- Floor of a 4.8 kg tabletop robot. It must add at least 1 kg, as low as possible, so that the robot doesn't tip with its arms stretched out.
- Datum: the robot's upright middle axis; x to its left, y to its back.
- The waist housing stands on top, held by four M4 screws from below at (±29, -50) and (±29, 56).
- Eight self-adhesive feet, 12 mm across and 3 mm high, go underneath at (±14, -70), (±57, -58), (±92, -20) and (±55, 66).
- The base shell surrounds it. Its inner wall passes through (±106, 0), (0, -77.5), (0, 91.5), (±75, -57) and (±75, 67).
- Used indoors, wiped with damp cloths. 20 a year.

The weight has to fit inside the shell and lie flat, so I fill the oval almost to its wall. Four arcs through (±105, 0), (0, -77) and (0, 89) enclose about 275 cm². In steel 5 mm thick that gives 275 x 0.5 x 7.85 = 1.08 kg. A 4 mm sheet would give only 0.86, and aluminium of the same size about 0.37.

Laser cutting makes outline and holes in one pass and needs no tool. The four holes are 4.5 mm, clear for M4. The screw heads may stay below the surface, since 2.2 mm button heads still clear the table on 3 mm feet; that saves countersinking. The outline keeps every foot wholly on the plate, near the rim, where it helps most against tipping. Zinc plating protects the cut edges from damp cloths.

The part in build123d (millimetres):

```python
"""Ballast plate."""

from build123d import *

CUT = Mode.SUBTRACT
Z = Vector(0, 0, 1)
CLEAR = {2: 2.4, 2.2: 2.6, 2.5: 2.9, 2.9: 3.4, 3: 3.4, 4: 4.5}
FOOT_H = 3
PLATE_T = 5
PLATE_OUTLINE = [(75, -55.5), (105, 0), (75, 63), (0, 89), (-75, 63), (-105, 0), (-75, -55.5), (0, -77)]  # four arcs
HOUSING_X = 29
HOUSING_FEET_Y = (-50, 56)


def site(at, axis, across=None):
    """A place whose z points along the axis."""
    return Plane(at, x_dir=across, z_dir=axis).location


def about(half):
    return -half, half


PLATE_SCREWS = [site((x, y, FOOT_H), -Z) for x in about(HOUSING_X) for y in HOUSING_FEET_Y]

with BuildPart() as plate:
    with BuildSketch():
        with BuildLine():
            for start, middle, end in zip(PLATE_OUTLINE[::2], PLATE_OUTLINE[1::2], PLATE_OUTLINE[2::2] + PLATE_OUTLINE[:1]):
                ThreePointArc(start, middle, end)
        make_face()
        with Locations(*[(s.position.X, s.position.Y) for s in PLATE_SCREWS]):
            Circle(CLEAR[4] / 2, mode=CUT)
    extrude(amount=PLATE_T)

result = plate.part
```
